We need 1,500 a year of the piece that plugs an atmospheric dispersion corrector into a telescope. It slides into a 1.25 inch focuser socket, 31.75 mm in diameter and at least 30 mm deep, and takes standard M28.5 x 0.6 filters at its telescope end. At the other end it screws into the corrector's body, which has an M42 x 0.75 socket 5.6 mm deep, threaded for the first 4.4 mm.

Around that socket turns a loose scale ring with a 45 mm bore, 0.15 mm behind the body's end face, and this piece must keep it from sliding off. At least 25 mm must stay clear for the light. The corrector and a 1 kg camera hang from it outdoors, a moment of about 1,050 N mm at the focuser's mouth.

One piece turned from 6061 tube and black anodised does all of this. The barrel is 31.7 mm across, an easy fit in the socket, and 26.5 mm long below the flange, so the flange seats before the barrel bottoms.

The 27.85 mm bore is the core size of the M28.5 x 0.6 thread, so the filter thread is cut straight into it, and it clears the 25 mm asked for. The thinnest wall, at the filter thread's relief, is 1.5 mm. At the focuser's mouth the section modulus is about 1,260 mm³, so 1,050 N mm gives under 1 MPa.

The flange is 46 mm across and 2 mm thick; it overlaps the scale ring by 0.5 mm all round. The M42 spigot is 4 mm long, shorter than its socket, and a 1.2 mm relief behind the thread lets the flange pull up flat.

The part in OpenSCAD (millimetres):

```openscad
// Nosepiece.

$fn = 96;

T2_D = 42;
T2_L = 4;
BARREL_D = 31.7;
FILTER_D = 28.5;
FILTER_L = 5;
RELIEF_W = 1.2;
RELIEF_MALE_D = 40.8;
// chamfers on edges and on thread starts
EDGE = 0.3;
LEAD = 0.5;
BODY_D = 46;
NOSE_L = 28.5;
NOSE_BORE = 27.85;
NOSE_FLANGE_T = 2;
FILTER_RELIEF_D = 28.7;

eps = 0.01;

// A male T2 thread with its relief, standing on z = 0.
module t2_spigot() {
    rotate_extrude()
        polygon([
            [0, -eps],
            [RELIEF_MALE_D / 2, -eps],
            [RELIEF_MALE_D / 2, RELIEF_W],
            [T2_D / 2, RELIEF_W],
            [T2_D / 2, T2_L - LEAD],
            [T2_D / 2 - LEAD, T2_L],
            [0, T2_L]
        ]);
}

// flange and barrel
module body() {
    rotate_extrude()
        polygon([
            [0, -NOSE_L],
            [BARREL_D / 2 - EDGE, -NOSE_L],
            [BARREL_D / 2, -NOSE_L + EDGE],
            [BARREL_D / 2, -NOSE_FLANGE_T],
            [BODY_D / 2 - EDGE, -NOSE_FLANGE_T],
            [BODY_D / 2, -NOSE_FLANGE_T + EDGE],
            [BODY_D / 2, 0],
            [0, 0]
        ]);
}

difference() {
    union() {
        body();
        t2_spigot();
    }

    // bore, filter thread and its relief
    translate([0, 0, -NOSE_L - eps])
        cylinder(d = NOSE_BORE, h = NOSE_L + T2_L + 2 * eps);
    translate([0, 0, -NOSE_L - eps])
        cylinder(d = FILTER_D, h = FILTER_L + 2 * eps);
    translate([0, 0, FILTER_L - NOSE_L])
        cylinder(d = FILTER_RELIEF_D, h = RELIEF_W);

    // chamfer on the upper end of the bore
    translate([0, 0, T2_L - EDGE])
        cylinder(r1 = NOSE_BORE / 2, r2 = NOSE_BORE / 2 + EDGE + eps, h = EDGE + eps);
}
```
